The pan axis of a camera robot must turn a whole 360° and still have an end stop. A loose steel block does this: the turning part pushes it aside until it meets the end of its guide. Design the guide.

Heights are from the top face of the fixed reducer's flange, radii from the pan axis. The flange is 200 mm across, and a body of 160 mm rises from it. Its M8 screws stand on a 182 mm circle at ±15°, ±45° and ±75° from the guide's middle; the two at ±15° may be left out. The block stands on the flange. It is 14 mm wide at a mean radius of 91.5 mm, 12° long and 15 mm high, with upright corners rounded to 3.2 mm, and must slide 32.5° each way.

The turning dog sweeps over the guide 9.5 mm above the flange. It hangs from a turning ceiling 15.5 mm above the flange, and a turning wall begins at radius 108 mm. A hit brings 22 kN along the arc. Greasy, enclosed, 60 a year.

A hit of 22 kN lands on one end of the slot. With corners rounded to 3.2 mm, block and end meet on about 7.6 × 8.5 mm, so the mean pressure is near 340 MPa. But the dog strikes the block above the guide, so the block tips until it meets the ceiling 0.5 mm over it, and bears on the upper part of the end. On half the height the pressure is 680 MPa. Mild steel would dent, and the block would then jam. I mill it from 42CrMo4 flat bar, quenched and tempered to a yield of 750 MPa, and have it zinc plated and baked. The upper edge may still dent a little, so check after a hit that the block slides freely.

The piece is an arc of 162° between radii 80.5 and 104 mm. It is 8.5 mm thick, which lets the dog pass 1 mm above it. The slot goes right through, so the block slides on the reducer's flange, with 0.15 mm of play at each side. It spans 77°: the block's 12° and 32.5° of travel each way.

Four of the reducer's own M8 screws hold the arc, two beyond each end of the slot. The slot's sides are too slender to pass on much of a hit, so the two screws beyond the struck end take most of it, up to about 13 kN on one. Friction holds only 3 to 4 kN a screw: the arc slips by up to the 0.5 mm of play in its holes, and the screws then bear the hit in shear. An M8 of class 10.9 shears at about 22 kN, so they hold, but they may bend. As they also hold the reducer, renew all four after a hit. Low heads lie flush in their counterbores, with 3.5 mm of steel below them.

The part in OpenSCAD (millimetres):

```openscad
// Stop track. z = 0 is the underside of the reducer's flange; its top face, from which the brief measures, is z = 14. The slot's middle is on +x.

$fn = 240;
eps = 0.01;

CLEAR = 9;
HEAD = 13;  // ISO 4762

PILOT_DEPTH = 2.5;

// Large drive
flange_t = 14;
bolt_circle = 182;
body_d = 160;
output_h = 32;  // over the seat
ceiling = output_h - PILOT_DEPTH;

// degrees
OVERTRAVEL = 2.5;
DOG_HALF = 11;
BUFFER_ARC = 13;
SLIDER_HALF = 6;
EAR_ARC = 6;

DOG_GAP = 3;
DOG_W = 17;
DOG_H = 6;
STOP_SCREWS_AT = [-75, -45, 45, 75];
LOW_HEAD = 5;  // DIN 7984
TRACK_R = 104;
SLIDER_W = 14;
SLIDER_CORNER = 3.2;
SLIDER_PLAY = 0.15;
SLIDER_TRAVEL = DOG_HALF + BUFFER_ARC + SLIDER_HALF + OVERTRAVEL;

dog_radius = body_d / 2 + DOG_GAP + DOG_W / 2;
ear_top = ceiling - DOG_H - 1;  // The dog passes 1 over it.
lug_top = ceiling - 0.5;
seat_z = ear_top - LOW_HEAD;
under = flange_t;

function polar(radius, angle) = radius * [cos(angle), sin(angle)];

module sector(inner, outer, half) {
    steps = ceil(2 * half * $fn / 360);
    polygon([
        for (k = [0 : steps]) polar(outer, -half + 2 * half * k / steps),
        for (k = [0 : steps]) polar(inner, half - 2 * half * k / steps)
    ]);
}

module stop_outline() {
    sector(body_d / 2 + 0.5, TRACK_R, max(STOP_SCREWS_AT) + EAR_ARC);
}

module slider_outline(travel = 0, play = 0) {
    offset(r = SLIDER_CORNER)
        offset(delta = -SLIDER_CORNER)
            sector(dog_radius - SLIDER_W / 2 - play,
                   dog_radius + SLIDER_W / 2 + play,
                   SLIDER_HALF + travel);
}

module stop_holes() {
    for (angle = STOP_SCREWS_AT)
        rotate([0, 0, angle])
            translate([bolt_circle / 2, 0, 0]) {
                translate([0, 0, under - eps])
                    cylinder(d = CLEAR, h = seat_z - under + 2 * eps);
                translate([0, 0, seat_z])
                    cylinder(d = HEAD + 1, h = lug_top - seat_z);
            }
}

difference() {
    translate([0, 0, under])
        linear_extrude(height = ear_top - under)
            stop_outline();
    translate([0, 0, under - eps])
        linear_extrude(height = ear_top - under + 2 * eps)
            slider_outline(SLIDER_TRAVEL, SLIDER_PLAY);
    stop_holes();
}
```
